At each end of a string of three AA cells this part connects the cell to a wire, at about 0.2 A; the same piece must serve the plus end, where it touches the cell's 5 mm nub, and the minus end, where it carries a conical spring with a 7.5 mm base coil of 0.5 mm wire. It slides into a slot 0.5 mm thick and 11.4 wide in the battery bay's end wall, which is 2 mm thick behind it. From the cell's axis the slot's bottom is 6.5 mm away, and a 4.6 x 0.9 hole there leads out through the bay's floor, whose far face is at 9.3. Two a game make 200,000 a year.

Sheet steel, 0.3 mm thick, slides into the slot with 0.2 mm to spare. At this number it comes off a progressive die in DC01, nickel plated against corrosion and for soldering.

The plate is 11 x 13 mm. A pip 0.8 high in its middle meets the plus nub. Two lanced claws fold over the spring's base coil. Once folded they stand 0.8 above the plate, level with the pip, but sit 6 mm apart, so they clear the nub at the plus end and one piece serves both.

A 3.6 mm tag passes through the bay's floor and is bent over behind it, which locks the plate without a fastener. Its 1.4 mm wire hole then lies beyond the end wall's outer face, where a wire can be put through and soldered away from the plastic. The blank's corners are rounded 0.4 for the die.

The model, in CadQuery:

```python
"""End contact. Takes a wire at each end of the string of cells"""

from math import pi
import cadquery as cq

WALL = 2
BAY_DEPTH = 14.8
PLATE_T = 0.3
PLATE_W = 11
PLATE_H = 13
PIP_D = 2.4
PIP_H = 0.8
TAG_W, TAG_L, TAG_HOLE, TAG_HOLE_Y, CELL_Z = 3.6, 8, 1.4, 12.8, 7.5
FOLD_Y, FOLD_L = BAY_DEPTH + WALL + 0.05 - CELL_Z - PLATE_T, pi / 2 * 1.5 * PLATE_T  # where a tag's bend begins, and its length
SPRING_D = 7.5
SPRING_WIRE = 0.5
CLAW_W, CLAW_L, CLAW_Y = 2, 1.7, (SPRING_D + PLATE_T) / 2  # lanced claws, clinched over a spring's base coil

# The plate, with its tag as far as the bend
plate = (
    cq.Workplane("XY")
    .rect(PLATE_W, PLATE_H)
    .extrude(PLATE_T)
    .union(cq.Workplane("XY").box(TAG_W, FOLD_Y, PLATE_T, centered=(True, False, False)))
    .edges("|Z and (not >Y)")
    .fillet(0.4)
)

# The pip, pressed up from below
pip = cq.Workplane(obj=cq.Solid.makeCone(PIP_D / 2 + PIP_H, PIP_D / 2, PIP_H))
plate = plate.union(pip.translate((0, 0, PLATE_T))).cut(pip)

# The claws, each bent up out of its slot and over the coil
rise = SPRING_WIRE + PLATE_T
outer = CLAW_Y + PLATE_T / 2
tip = outer - (CLAW_L - rise + PLATE_T / 2)
slot = (
    cq.Workplane("XY", origin=(0, CLAW_Y, 0))
    .box(CLAW_W, CLAW_L, PLATE_T, centered=(True, False, False))
)
claw = (
    cq.Workplane("YZ")
    .polyline([
        (outer - PLATE_T, PLATE_T / 2),
        (outer, PLATE_T / 2),
        (outer, rise + PLATE_T),
        (tip, rise + PLATE_T),
        (tip, rise),
        (outer - PLATE_T, rise),
    ])
    .close()
    .extrude(CLAW_W / 2, both=True)
)
for turn in (0, 180):
    plate = (
        plate
        .cut(slot.rotate((0, 0, 0), (0, 0, 1), turn))
        .union(claw.rotate((0, 0, 0), (0, 0, 1), turn))
    )

# The tag's bend, and its end with a hole for the wire
bend = (
    cq.Workplane("XZ", origin=(0, FOLD_Y, 0))
    .moveTo(0, PLATE_T / 2)
    .rect(TAG_W, PLATE_T)
    .revolve(90, (0, -PLATE_T), (-1, -PLATE_T))
)
end_l = PLATE_H / 2 + TAG_L - FOLD_Y - FOLD_L
tag = (
    cq.Workplane("XZ", origin=(0, FOLD_Y + 2 * PLATE_T, -PLATE_T))
    .moveTo(0, -end_l / 2)
    .rect(TAG_W, end_l)
    .moveTo(0, FOLD_Y + FOLD_L - TAG_HOLE_Y)
    .circle(TAG_HOLE / 2)
    .extrude(PLATE_T)
    .edges("|Y and <Z")
    .fillet(0.4)
)

result = plate.union(bend).union(tag)
```
